A flat seal is needed under the power connector of a servo motor, to keep coolant out of the wiring space.
- Connector: square flange of 44.5 mm; round back 34.5 mm across, which passes through the seal.
- Screws: four M3 on a 34.9 mm square, centred on the connector, through 3.7 mm holes in its flange.
- Below: a milled aluminium land, 46.7 mm square, with the same screw pattern. Its opening is 39.1 mm square, with a column in each corner that reaches to 21.5 mm from the centre.
- Once tightened, the flange stands 0.8 mm above the land.
- Splash with oil and water-based coolant, IP65. No motion.
- Each motor takes one, which makes 6,000 a year.

Oil in the coolant points to NBR. The seal is flat, so it is die-cut from 1 mm sheet; at the 0.8 mm that the joint leaves, it is squeezed by a fifth.

The outline matches the connector's flange at 44.5 mm square, with 3 mm corners, so next to nothing stands out to be caught or washed loose. The bore is 35 mm, a quarter of a millimetre clear of the connector's back all round.

At the middle of each side the rubber is 4.75 mm wide, and 2.7 mm of it lies on the land. The screw holes are 3.2 mm and lie in the corners. The flange presses only outside its own 3.7 mm holes, which leaves 1.35 mm of squeezed rubber between each of those and the land's opening. Coolant that creeps down a screw still has to cross that rubber to get in.

The model, in CadQuery:

```python
"""Power gasket."""

import cadquery as cq

POWER_SHELL = (44.5, 34.9, 38.1, 20.6, 34.5, 3.7)
GASKET_T = 1


def corners_of(length, width):
    return [(i * length / 2, j * width / 2) for i, j in ((1, 1), (-1, 1), (-1, -1), (1, -1))]


def shell_gasket_sizes(shell):
    """Side, corner, bore and screw holes."""
    return shell[1] + 9.6, 3, shell[4] + 0.5, 3.2


shell = POWER_SHELL

side, corner, bore, hole = shell_gasket_sizes(shell)
result = (
    cq.Workplane("XY")
    .rect(side, side)
    .extrude(GASKET_T)
    .edges("|Z")
    .fillet(corner)
    .cut(cq.Workplane("XY").circle(bore / 2).extrude(GASKET_T))
    .cut(
        cq.Workplane("XY")
        .pushPoints(corners_of(shell[1], shell[1]))
        .circle(hole / 2)
        .extrude(GASKET_T)
    )
)
```
